A person hanging in an exoskeleton sits on a narrow metal saddle pan, and two of these pads, one glued on the other, lie between him and the metal. With y measured backward from below his hip joints, the pan runs from −55 to 140 mm; it is 96 mm wide at the rear, 144 mm from 110 to 45 mm, 44 mm at −5 mm and 32 mm at the nose. A soft edging 10 mm wide surrounds it except at the rear, where the backrest follows. He rests about 800 N on it for long spells and 2,000 N at worst, with sit bones 110 to 130 mm apart; six pads are needed a year.

Long sitting on a small saddle is the problem. On the pan's area, less the relief slot, 800 N makes about 46 kPa, so the foam must spread it and keep it off the soft middle. Soft upholstery foam, which gives 40% at 10 kPa or less, would lie nearly flat under that, slot and all. So I specify a firm closed-cell foam, cross-linked polyethylene of about 45 kg/m³, ordered to give no more than 40% at 46 kPa. Of the two layers' 40 mm, at least 24 mm then remain at that mean pressure, and the slot stays as deep; right under the sit bones, where he presses harder, less may remain.

I cut each pad with a knife edge from 20 mm foam sheet; two layers give 40 mm without a special thickness. The outline is the pan's, grown by 10 mm so that it covers the soft edging, and it ends flush with the pan at the rear. That makes it 164 mm wide under the sit bones, and narrow at the nose where the thighs pass.

A slot 110 long and 20 mm wide, centred at y = 35 mm, relieves the perineum. Both layers have it, so it is 40 mm deep and doesn't close at once under load. At 2,000 N the foam may bottom out; the pan beneath carries that.

CAD program (FreeCAD, mm):

```python
"""Seat pad."""

import FreeCAD as App
import Part
from FreeCAD import Vector

FOAM = 20  # firm closed-cell polyethylene sheet: gives no more than 40% at 46 kPa
SEAT_RIM = 10
SEAT_OUTLINE = [(48, 140), (72, 110), (72, 45), (22, -5), (16, -55)]
SEAT_RELIEF = (35, 110, 20)
CORNER_RADIUS = 15


def both_sides(half):
    return [*half, *((-x, y) for x, y in reversed(half))]


def seat_plan(rim=0):
    """Sharp-cornered outline, with every side moved out by rim."""
    points = [Vector(x, y, 0) for x, y in both_sides(SEAT_OUTLINE[::-1])]
    normals = []
    for i, point in enumerate(points):
        side = points[(i + 1) % len(points)] - point
        normals.append(Vector(side.y, -side.x, 0).normalize())
    corners = []
    for i, point in enumerate(points):
        before, after = normals[i - 1], normals[i]
        corners.append(point + (before + after) * (rim / (1 + before.dot(after))))
    return Part.Face(Part.makePolygon(corners + [corners[0]]))


def upright_edges(shape, y_min, y_max):
    return [
        e for e in shape.Edges
        if e.BoundBox.ZLength > FOAM / 2 and y_min < e.CenterOfMass.y < y_max
    ]


pad = seat_plan(SEAT_RIM).extrude(Vector(0, 0, FOAM))

# the back edge stays flush, without a rim
back = SEAT_OUTLINE[0][1]
pad = pad.cut(Part.makeBox(300, 100, FOAM + 2, Vector(-150, back, -1))).Solids[0]

# outer corners grow with the rim, the two waist corners shrink
outer = upright_edges(pad, -100, -50) + upright_edges(pad, 20, back - 1)
pad = pad.makeFillet(CORNER_RADIUS + SEAT_RIM, outer)
pad = pad.makeFillet(CORNER_RADIUS - SEAT_RIM, upright_edges(pad, -20, 0))

# relief slot along the middle
relief_y, relief_length, relief_width = SEAT_RELIEF
r = relief_width / 2
y0 = relief_y - relief_length / 2 + r
y1 = relief_y + relief_length / 2 - r
slot = Part.Wire([
    Part.LineSegment(Vector(r, y0, -1), Vector(r, y1, -1)).toShape(),
    Part.Arc(Vector(r, y1, -1), Vector(0, y1 + r, -1), Vector(-r, y1, -1)).toShape(),
    Part.LineSegment(Vector(-r, y1, -1), Vector(-r, y0, -1)).toShape(),
    Part.Arc(Vector(-r, y0, -1), Vector(0, y0 - r, -1), Vector(r, y0, -1)).toShape(),
])
pad = pad.cut(Part.Face(slot).extrude(Vector(0, 0, FOAM + 2)))

result = pad
Part.show(result)
```
